Torque leaves a small pump motor through a rubber coupling. A hard piece is needed between shaft and rubber, and the user pulls it off together with the impeller for cleaning.

- Shaft: ceramic, 4 mm. Its last 7.5 mm has one flat, 1.2 mm from the axis, ending at a step; both edges at the tip are chamfered 0.4 mm.
- The shaft's other end has two flats, each 1.5 mm from the axis. The part must not fit there.
- Rubber socket: four round lobes of 2.2 mm radius, centred 2.2 mm from the axis, 5.5 mm deep. The part must stay in it when the shaft is withdrawn.
- Torque up to 0.1 N m in a jam.
- Salt water, frequent refitting by feel.
- Quantity: 30,000 a year.

It must slide on the ceramic yet stay in the rubber, so the two fits differ. I choose acetal, injection moulded: it slides well, takes up little water and holds a small bore.

The bore follows the flatted shaft with 0.06 mm of play all round. Its single flat stops the two-flat end from entering. A 0.4 mm chamfer at the mouth helps the user find the shaft.

Outside are four lobes of 2.3 mm radius, 0.1 mm larger than the socket's, so the rubber grips them. Between lobes about 1.3 mm of wall remains. The cap is 7.5 mm long, the full length of the flat. In a jam, pressure at the flat's edge is about 3 x 100 / (1.6² x 6.7) = 17 MPa, well below acetal's yield of about 65.

The part in CadQuery (millimetres):

```python
"""Drive cap, built on the shaft's axis.

z counts from the motor's middle: the mouth is at 39, where the flat's step is,
and the far end at 46.5, level with the shaft's tip.
"""

import math

import cadquery as cq

SHAFT_D = 4
SHAFT_END = 46.5
RIGHT_FLATS = (1.2,)
CAP_PLAY = 0.06
LEAD_IN = 0.4
DRUM_AT = 83.5
DRUM_L = 85
DISC = 2
DRUM_FROM = DRUM_AT - DRUM_L / 2
DRIVE_AT = DRUM_FROM - DISC
LOBE_CIRCLE = 2.2
CAP_LOBE = 2.3


def flatted(flats, play=0):
    """A shaft's end, with one flat or two opposite ones."""
    r = SHAFT_D / 2 + play
    length = SHAFT_END - DRIVE_AT
    shaft = cq.Workplane("XY", origin=(0, 0, DRIVE_AT)).circle(r).extrude(length)
    for side, flat in zip((1, -1), flats):
        shaft = shaft.cut(
            cq.Workplane("XY", origin=(side * (flat + play + r), 0, DRIVE_AT))
            .rect(2 * r, 2 * r)
            .extrude(length)
        )
    return shaft


def lobes(r):
    centre = LOBE_CIRCLE / math.sqrt(2)
    corner = centre + math.sqrt(r**2 - centre**2)  # where two lobes meet
    tip = (LOBE_CIRCLE + r) / math.sqrt(2)
    return (
        cq.Workplane("XY", origin=(0, 0, DRIVE_AT))
        .moveTo(corner, 0)
        .threePointArc((tip, tip), (0, corner))
        .threePointArc((-tip, tip), (-corner, 0))
        .threePointArc((-tip, -tip), (0, -corner))
        .threePointArc((tip, -tip), (corner, 0))
        .close()
        .extrude(SHAFT_END - DRIVE_AT)
        .edges("|Z")
        .fillet(0.5)
    )


flats = RIGHT_FLATS

cap = lobes(CAP_LOBE).cut(flatted(flats, CAP_PLAY))
mouth = cap.faces("<Z").val().innerWires()[0]
cap = cap.newObject(mouth.Edges()).chamfer(LEAD_IN)

result = cap
```
